An eight-sided bulkhead, 402 mm across its flats, closes a spacecraft's valve housing, and this removable lid protects the wiring on its outer face. That face is the datum. A flange with a 136 mm thread stands 16 mm high in the middle; a threaded ring, 148 mm across, screws onto it and can hold the lid, but needs 8 mm of the thread. Cables and screw heads rise up to 4 mm, from 84 mm off the axis to 185 mm, measured square to the flats. Flush screws lie at 192.5 mm on the same measure. A 4 mm dowel at 75 mm radius, toward the middle of a flat, stands 4 mm proud and sets the angle. For service the lid must slide away over the flange, along the axis, without loose screws. It carries no load but the ring's clamping. Four a year.

The thread leaves 8 mm for the lid under its clamping ring, so I start from 8 mm aluminium 6061-T6 plate. The laser cuts the outline and centre hole; the mill then hollows the underside and chamfers the outer edge.

The octagon is 395 mm across its flats, a little inside the bulkhead, and hides the flush screws under its rim. The 136.5 mm hole slides over the threaded flange.

A pocket 5 mm deep clears the 4 mm of cables and screw heads and leaves a 3 mm skin. Round the hole a solid ring out to 164 mm stays full thickness, so the clamping ring presses through metal onto the bulkhead and can't dish the skin. A 10 mm lip supports the outside. The pocket's corners have a 10 mm radius, which a large cutter can follow.

One blind hole, 4.2 mm wide and 5 mm deep, drops over the dowel.

The model, in build123d:

```python
"""Cover."""

from math import cos, radians, sin
from build123d import *

TANKS = 8
STEP = 360 / TANKS
COVER_RIM, COVER_T, COVER_EDGE = 197.5, 8, 1
COVER_SKIN, COVER_LIP, COVER_BOSS_D, COVER_CORNER = 3, 10, 164, 10
DOWEL_D = 4
DOWEL_R = 75
DOWEL_DEPTH = 5
FLANGE_D = 136
COVER_BORE = FLANGE_D + 0.5
UP = (Align.CENTER, Align.CENTER, Align.MIN)


def polar(radius, angle):
    return radius * cos(radians(angle)), radius * sin(radians(angle))


def ring_of(radius, count, start=0):
    return [polar(radius, start + 360 * k / count) for k in range(count)]


def octagon(flat):
    """The corners of the eight-sided outline with a flat toward +x."""
    return ring_of(flat / cos(radians(STEP / 2)), TANKS, STEP / 2)


with BuildPart() as cover:
    with BuildSketch():
        Polygon(*octagon(COVER_RIM), align=None)
    extrude(amount=COVER_T)
    chamfer(cover.edges().group_by(Axis.Z)[-1], COVER_EDGE)
    Cylinder(COVER_BORE / 2, COVER_T, align=UP, mode=Mode.SUBTRACT)
    with BuildSketch() as pocket:
        Polygon(*octagon(COVER_RIM - COVER_LIP), align=None)
        fillet(pocket.vertices(), COVER_CORNER)
        Circle(COVER_BOSS_D / 2, mode=Mode.SUBTRACT)
    extrude(amount=COVER_T - COVER_SKIN, mode=Mode.SUBTRACT)
    with Locations((DOWEL_R, 0)):
        Cylinder(DOWEL_D / 2 + 0.1, DOWEL_DEPTH, align=UP, mode=Mode.SUBTRACT)

result = cover.part
```
